On a vertical wafer grinder this ring holds the diamond segments, turns at up to 4,000 rpm in water and slurry, and presses on the wafer with up to 500 N. It hangs under a spindle flange, whose lower face is the datum: a spigot of 249.96 mm, 4 mm high, centres it, six holes for M6 screws lie on a 280 mm circle, and twelve water jets leave the spigot at 121 mm radius, slanting 15° outward. There are 36 curved segments, 3 mm wide and 7 mm high, on a mean diameter of 306 mm; their working faces lie 31 mm below the datum with 5 mm standing free, the water must reach them, and one person changes the ring by hand, at a need of 40 rings a year.

Speed and handling decide the material. At 65 m/s the hoop stress in aluminium is about 2,810 × 65² = 12 MPa, low for 7075-T6, and the ring weighs 0.61 L × 2.81 = 1.7 kg. In steel it would be 4.8 kg, held up under the flange while the screws go in.

It is turned from a ring, 312 mm outside and 26 mm high, with a 250 mm bore for the spigot. A groove 3.1 mm wide and 2 mm deep takes the glued segments and leaves 5 mm of them standing out. From the bore the underside slopes down and outward to a 9 mm wide rim. Rotation presses the jets' water against this cone and drives it along to the segments.

The six M6 threads are blind, 15 mm deep from above, with about 3 mm of metal left below the drill points, so slurry can't enter them from below. The ring is balanced, since 1 g at the rim pulls with 27 N at 4,000 rpm, and anodised against the slurry.

CAD program (build123d, mm):

```python
"""Wheel body: the ring that holds the segments. z = 0 is the underside of its rim; the datum, the flange's lower face, lies on its top at z = 26."""

import math
from build123d import *

WHEEL_D = 312
WHEEL_H = 26
SEGMENT_RING = 306
SEGMENT_W = 3
SEGMENT_SEAT = 2
WHEEL_SPIGOT = 250
WHEEL_CIRCLE = 280
PITCH = {3: 0.5, 4: 0.7, 5: 0.8, 6: 1, 8: 1.25, 10: 1.5, 12: 1.75, 16: 2, 20: 2.5}  # ISO 261
DOWN = (Align.CENTER, Align.CENTER, Align.MAX)
PZ = (0, 0, 1)


def on(points, way=PZ):
    """Places on a face, their z pointing out of it."""
    return [Location(Plane(point, z_dir=way)) for point in points]


def polar(radius, angle, z=0):
    return (radius * math.cos(math.radians(angle)), radius * math.sin(math.radians(angle)), z)


def bolt_circle(diameter, count, z=0, start=0):
    return [polar(diameter / 2, start + 360 * k / count, z) for k in range(count)]


def drilled(points, way, diameter, depth, point=False):
    """Holes into the face that looks toward way; a blind one ends in the drill's point."""
    with Locations(*on(points, way)):
        Cylinder(diameter / 2, depth, align=DOWN, mode=Mode.SUBTRACT)
        if point:
            with Locations((0, 0, -depth)):
                Cone(0, diameter / 2, 0.3 * diameter, align=DOWN, mode=Mode.SUBTRACT)


def thread_sizes(thread):
    """Major diameter, pitch and tap drill; a plain number is a coarse metric thread."""
    major, pitch = thread if isinstance(thread, tuple) else (thread, PITCH[thread])
    return major, pitch, round(major - pitch, 1)


def tapped(points, way, thread, depth, core_depth=None):
    """Blind threads; the core hole goes three pitches deeper, or on to core_depth."""
    major, pitch, core = thread_sizes(thread)
    drilled(points, way, major, depth)
    drilled(points, way, core, core_depth or depth + 3 * pitch, point=True)


def profile(points, plane=Plane.XZ):
    with BuildSketch(plane) as outline:
        with BuildLine():
            Polyline(*points, close=True)
        make_face()
    return outline.sketch


def band(inner, outer, z, height):
    """Half section of a ring or a groove between two diameters."""
    return profile([(inner / 2, z), (outer / 2, z), (outer / 2, z + height), (inner / 2, z + height)])


bore, rim = WHEEL_SPIGOT / 2, WHEEL_D / 2
with BuildPart() as wheel:
    revolve(profile([(rim - 9, 0), (rim, 0), (rim, WHEEL_H - 2), (rim - 2, WHEEL_H), (bore, WHEEL_H), (bore, 10)]), Axis.Z)
    revolve(band(SEGMENT_RING - SEGMENT_W - 0.1, SEGMENT_RING + SEGMENT_W + 0.1, 0, SEGMENT_SEAT), Axis.Z, mode=Mode.SUBTRACT)
    tapped(bolt_circle(WHEEL_CIRCLE, 6, WHEEL_H), PZ, 6, 15)

result = wheel.part
```
